A racing drone's flight camera must tilt by hand between 20° and 50° and stay put in a 7 g turn. You're designing the piece that holds it, with no loose parts to drop in the grass.

Take the tilt axis as datum, x from the middle. Two upright laminate plates, 2.0 mm thick, have their inner faces at x = ±20. Cross-bars hold them at that spacing. On the axis each has a 5.0 mm round hole, with a 2.0 mm wide slot running 6.0 mm aft. One upright can be fitted after your piece is in place.

The camera weighs 15 g. Its board is 32 mm square, with M2 holes on squares from 17 to 28 mm and an 18 mm lens holder. One cross-bar slides in slots of its own: its nearest face is 30.5 mm from the axis as set, and 28.5 mm at their upper end. Cost counts; 1,000 a year.

The uprights can do the braking if this plate is slightly too wide for them. I make it from 1.6 mm phenolic laminate, which slips through the 2.0 mm slots, and rout it flat.

Each lower corner ends in a hooked ear. It enters with the plate level and pointing aft, then locks behind the upright when turned up. The neck is 4.7 × 1.6 mm, 4.96 mm over its corners, so it turns closely in the 5.0 mm hole.

The side edges are bowed: 40.4 mm over the crowns and 39.7 mm at the corners. Each crown presses its upright out by 0.2 mm, while the corners near the cross-bar stay clear. The camera's centre is 13.9 mm from the axis and that of the plate's own 2.3 g is at 13.1 mm, so the brake must hold (0.015 × 13.9 + 0.0023 × 13.1) × 9.81 × 7 = 16 N mm. The friction has to be tested.

An 18.5 mm hole clears the lens holder. Four diagonal slots take every M2 square. The top edge is 30.15 mm from the axis, just inside the cross-bar as set. Slid to the top of its slots, the bar would stop the plate short of 45°, so for the full 50° it must stay where it is set, or lower.

The model, in CadQuery:

```python
"""Camera plate, lying flat with its underside on z = 0. The tilt axis runs along x at y = 0, z = 0.8; +y is up the plate."""

import math
import cadquery as cq

SIDE_T = 2.0
CAMERA_T = 1.6
PLAY = 0.15  # between each corner and its upright
RELIEF_D = 1.2  # round corner reliefs, which let a square edge seat in a routed corner
M2_SLOT = 2.1
TOWER_W = 40.0  # inside
PINCH = 0.2  # each crown is drawn this far into its side plate
CAMERA_W, CAMERA_H = TOWER_W + 2 * PINCH, 32.5  # over the crowns
CORNER_W = TOWER_W - 2 * PLAY
HOOK_PLAY = 0.05  # behind the side plate before it is sprung
NECK_W = 4.7  # its corners run in the keyhole with 0.04 of play
EAR_W, EAR_H, EAR_R = 3.5, 7.3, 1.5
LENS_D = 18.5  # clears a standard M12 lens holder
CAMERA_SQUARES = (17.0, 28.0)  # M2 screw patterns of board cameras, up to the standard 28 x 28 of a 32 mm board
LENS_Y = (CAMERA_H - NECK_W) / 2
OUTER_X = TOWER_W / 2 + SIDE_T
HOOK_X = OUTER_X + HOOK_PLAY
EAR_TOP, CAMERA_TOP = EAR_H - NECK_W / 2, CAMERA_H - NECK_W / 2


def camera_blank():
    """The plate with its bowed edges and two ears, before the hooks are notched."""
    crown_y = (EAR_TOP + CAMERA_TOP) / 2
    ears = (
        cq.Workplane("XY")
        .center(0, (EAR_H - NECK_W) / 2)
        .rect(2 * (HOOK_X + EAR_W), EAR_H)
        .extrude(CAMERA_T)
        .edges("|Z")
        .fillet(EAR_R)
    )
    return (
        cq.Workplane("XY")
        .moveTo(CORNER_W / 2, EAR_TOP)
        .threePointArc((CAMERA_W / 2, crown_y), (CORNER_W / 2, CAMERA_TOP))
        .lineTo(-CORNER_W / 2, CAMERA_TOP)
        .threePointArc((-CAMERA_W / 2, crown_y), (-CORNER_W / 2, EAR_TOP))
        .close()
        .extrude(CAMERA_T)
        .union(ears)
    )


near, far = (side / math.sqrt(2) for side in CAMERA_SQUARES)

# notches that make the ears into hooks
notch = (
    cq.Workplane("XY")
    .moveTo(CORNER_W / 2, NECK_W / 2)
    .lineTo(HOOK_X, NECK_W / 2)
    .threePointArc((HOOK_X + RELIEF_D / 2, (NECK_W + RELIEF_D) / 2), (HOOK_X, NECK_W / 2 + RELIEF_D))
    .lineTo(HOOK_X, EAR_TOP)
    .lineTo(CORNER_W / 2, EAR_TOP)
    .lineTo(CORNER_W / 2, NECK_W / 2 + RELIEF_D)
    .threePointArc(((CORNER_W - RELIEF_D) / 2, (NECK_W + RELIEF_D) / 2), (CORNER_W / 2, NECK_W / 2))
    .close()
    .extrude(CAMERA_T)
)

lens_and_screws = (
    cq.Workplane("XY", origin=(0, LENS_Y, 0))
    .circle(LENS_D / 2)
    .extrude(CAMERA_T)
    .polarArray((near + far) / 2, 45, 360, 4)
    .slot2D(far - near + M2_SLOT, M2_SLOT)
    .extrude(CAMERA_T)
)

result = camera_blank().cut(notch).cut(notch.mirror("YZ")).cut(lens_and_screws)
```
